Used oil drops from two manifolds into the tank below them. If it falls through air it froths, so each outlet needs a pipe that ends under the surface. One design for both places; 800 a year.

Heights above the tank's floor:

- Outlets: 3/8 inch pipe threads facing down, at 198 and 224 mm. A pipe enters about 9 mm.
- Lowest permitted oil level: 105 mm.

The pipe passes through holes in the lid, one of them 19.2 mm. It carries about 12 L/min, nearly without pressure, and should keep below 2 m/s. It is fitted by hand from below, before the lid goes on the tank, and stays in warm mineral oil.

Standard 3/8 inch steel pipe, 17.2 × 2.3 mm, takes the thread directly and passes the 19.2 mm hole. Its 12.6 mm bore carries 12 L/min at 1.6 m/s.

The higher outlet decides the length. With 9 mm screwed in, a 140 mm pipe has the middle of its mouth at 224 + 9 - 140 = 93 mm. The mouth is cut at 45°, so its upper edge is 8.6 mm higher, at about 102 mm: still under the lowest oil. In the lower outlet the same pipe ends 26 mm deeper, well clear of the floor.

The oblique cut also makes the opening 1.4 times as large, which slows the oil as it leaves. It costs nothing, as the saw has to cut there anyway. The other end gets a taper thread, which tightens and seals as it is screwed in with sealant. The pipe is blackened.

CAD program (CadQuery, mm):

```python
"""Return pipe, upright as fitted: z = 0 is its threaded top end, not the tank's floor, and the middle of the mouth is at z = -140."""

import cadquery as cq

# threads: d, pitch, core
G38, G12 = (16.662, 1.337, 15), (20.955, 1.814, 19)
RETURN_D = 17.2
RETURN_WALL = 2.3
RETURN_L = 140
PIPE_TAPER = 16
GAUGE_LENGTH = {G12: 8.2, G38: 6.4}


def turned(*profile):
    """A round body about z, from its corners as (diameter, z)."""
    return (
        cq.Workplane("XZ")
        .polyline([(d / 2, z) for d, z in profile])
        .close()
        .revolve(360, (0, 0), (0, 1))
    )


def taper(thread, d):
    """The cone of a pipe's taper thread: the diameter at its end, and its length."""
    thread_d, _, _ = thread
    small = thread_d - GAUGE_LENGTH[thread] / PIPE_TAPER
    return small, PIPE_TAPER * (d - small)


RETURN_END, RETURN_CONE = taper(G38, RETURN_D)

bore, end = RETURN_D - 2 * RETURN_WALL, -RETURN_L - RETURN_D
pipe = turned((bore, 0), (RETURN_END, 0), (RETURN_D, -RETURN_CONE), (RETURN_D, end), (bore, end))

# the oblique mouth
reach = 2 * RETURN_D
mouth = (
    cq.Workplane("XZ", origin=(0, 0, -RETURN_L))
    .polyline([(-reach, -reach), (reach, -reach), (reach, reach)])
    .close()
    .extrude(RETURN_D, both=True)
)

result = pipe.cut(mouth)
```
